- Sets the distance between the inner rings of two 6903 bearings on a drone motor's shaft.
- Facing ends of the rings: 21 mm apart.
- Shaft: 16.99 mm diameter. Inner rings: 21.2 mm over their shoulders.
- The fixed housing round it is 24.5 mm at its narrowest and must not be touched.
- An M6 screw, set to 6 N m, clamps both rings and this part against the shaft's collar.
- It turns with the shaft at up to 3,000 rpm, shut in between sealed bearings.
- Needed: 2,000 a year.

The clamping force sets the section. An M6 screw at 6 N m pulls about 6 / (0.2 x 0.006) = 5 kN. A ring of 20.5 mm outside and 17.2 mm inside has 98 mm², so it carries 51 MPa. 6061-T6 does that with a factor of five, and weighs a third of steel.

The outside stays under the rings' 21.2 mm, so it presses on the inner rings only and clears both seals and housing. The bore has 0.2 mm of play on the shaft, since the bearings do the locating and the spacer only has to slide on.

It is turned from thick-walled tube to 21 mm. Its two end faces must be parallel, or the clamp would tilt the rings. It needs no coating between sealed bearings.

The model, in build123d:

```python
"""Bearing spacer."""

import math
from build123d import *

BEARING_BORE = 17
BEARING_W = 7
BEARING_ZS = (42, 70)
SHAFT_COLLAR_D = 20.5


def sin(angle):
    return math.sin(math.radians(angle))


def tan(angle):
    return math.tan(math.radians(angle))


def outline(corners):
    """A face through corners (x, y) or (x, y, radius), looking up."""
    points, runs = [Vector(c[0], c[1]) for c in corners], []
    for k, (p, corner) in enumerate(zip(points, corners)):
        a, b = (points[k - 1] - p).normalized(), (points[(k + 1) % len(points)] - p).normalized()
        r, half = corner[2] if len(corner) > 2 else 0, a.get_angle(b) / 2
        runs.append((p + a * (r / tan(half)), p + (a + b).normalized() * (r / sin(half) - r), p + b * (r / tan(half))) if r else (p,))
    edges = []
    for run, following in zip(runs, runs[1:] + runs[:1]):
        edges += [Edge.make_three_point_arc(*run)] if len(run) > 1 else []
        edges += [Edge.make_line(run[-1], following[0])] if (run[-1] - following[0]).length > 1e-6 else []
    face = Face(Wire(edges))
    return face if face.normal_at().Z > 0 else -face


def turned(profile, axis=Axis.Z):
    """A solid of revolution from corners (radius, place along the axis)."""
    plane = Plane.XZ if axis.direction.Z else Plane(origin=(0, 0, 0), x_dir=(0, 1, 0), z_dir=(0, 0, -1))
    return Solid.revolve(plane * outline(profile), 360, axis)


def ring(outer, inner, z0, z1, edge=0):
    """The profile of a plain ring; its edges are broken by edge, or left sharp where that is 0."""
    a, b = outer / 2, inner / 2
    if not edge:
        return [(b, z0), (a, z0), (a, z1), (b, z1)]
    return [(b, z0 + edge), (b + edge, z0), (a - edge, z0), (a, z0 + edge), (a, z1 - edge), (a - edge, z1), (b + edge, z1), (b, z1 - edge)]


SPACER_PROFILE = ring(SHAFT_COLLAR_D, BEARING_BORE + 0.2, BEARING_ZS[0] + BEARING_W, BEARING_ZS[1])

with BuildPart() as part:
    add(turned(SPACER_PROFILE))

result = part.part
```
